- Bearing of a ratchet wheel that carries a sample tray. Its upper end also works a catch in the tray.
- Heights are from the wheel's underside, which turns on a flat washer.
- Wheel: hardened steel, 12.00 bore, 7.2 thick. Spindle: hardened, 8.97 across. A clip of 14 mm diameter sits on the spindle at 13.7.
- Catch: a flat ring with a 19.2 hole. It comes down 1.65 mm off centre against a 1 N spring, and must be within 0.1 mm of centre when its underside rests at 8.55.
- Room round the upper end: 20 across up to 8.55, 29 up to 11.2, then 19, closing at 45 degrees from 12.7.
- Loads: 16 N sideways, 9 N of weight.
- The tray may dip by 0.3 mm at 100 mm radius.
- 120 a year, greased once.

Tilt sets the length. With 0.03 mm of play on the spindle and 12.8 mm of bearing, the tray dips 0.03 x 100 / 12.8 = 0.23 mm. A bush only as long as the wheel is thick would dip by more than 0.4. The bush therefore runs on above the wheel to 13.4, which leaves 0.3 under the clip.

That extra length becomes the head that works the catch. Its top is 14.4 across and enters the ring's hole even when the ring is 1.65 off, with 0.75 to spare. The cone then widens to 19 and pushes the ring to centre. A straight rim reaches 9.1, so it stands 0.55 inside the resting ring and holds it within 0.1.

I turn it in one piece from phosphor bronze, which runs well on a hardened spindle; the pressure is only 16 / (9 x 12.8) = 0.14 MPa. The shank is 11.97, for retaining compound in the wheel.

The part in build123d (millimetres):

```python
"""Wheel bush. Its cone draws the tray's catch back to centre as the tray comes down."""

from math import radians, tan
from build123d import *

EDGE, FINE_EDGE = 0.5, 0.3
SPINDLE_D = 9
BOND = 0.03  # gap of a seat that is filled with retaining compound
WHEEL_H = 7.2
WHEEL_BORE = 12
CONE_D, CONE_TIP_D, CONE_RIM, CONE_H = 19, 14.4, 1.9, 6.2  # head of the wheel's bush
BELOW = (Align.CENTER, Align.CENTER, Align.MAX)
DOWN = Rot(180, 0, 0)


def half_section(*points):
    """Sketch of a turned piece, as (radius, z)."""
    with BuildSketch(Plane.XZ) as section:
        Polygon(*points, align=None)
    return section.sketch


def lead_in(d, size=EDGE, angle=45):
    Cone(d / 2, d / 2 + size, size / tan(radians(angle)), align=BELOW, mode=Mode.SUBTRACT)


r, top = (WHEEL_BORE - BOND) / 2, WHEEL_H + CONE_H
with BuildPart() as bush:
    revolve(half_section((0, 0), (r - FINE_EDGE, 0), (r, FINE_EDGE), (r, WHEEL_H), (CONE_D / 2, WHEEL_H), (CONE_D / 2, WHEEL_H + CONE_RIM), (CONE_TIP_D / 2, top), (0, top)), Axis.Z)
    Hole(SPINDLE_D / 2)
    with Locations(DOWN, (0, 0, top)):
        lead_in(SPINDLE_D, FINE_EDGE)

result = bush.part
```
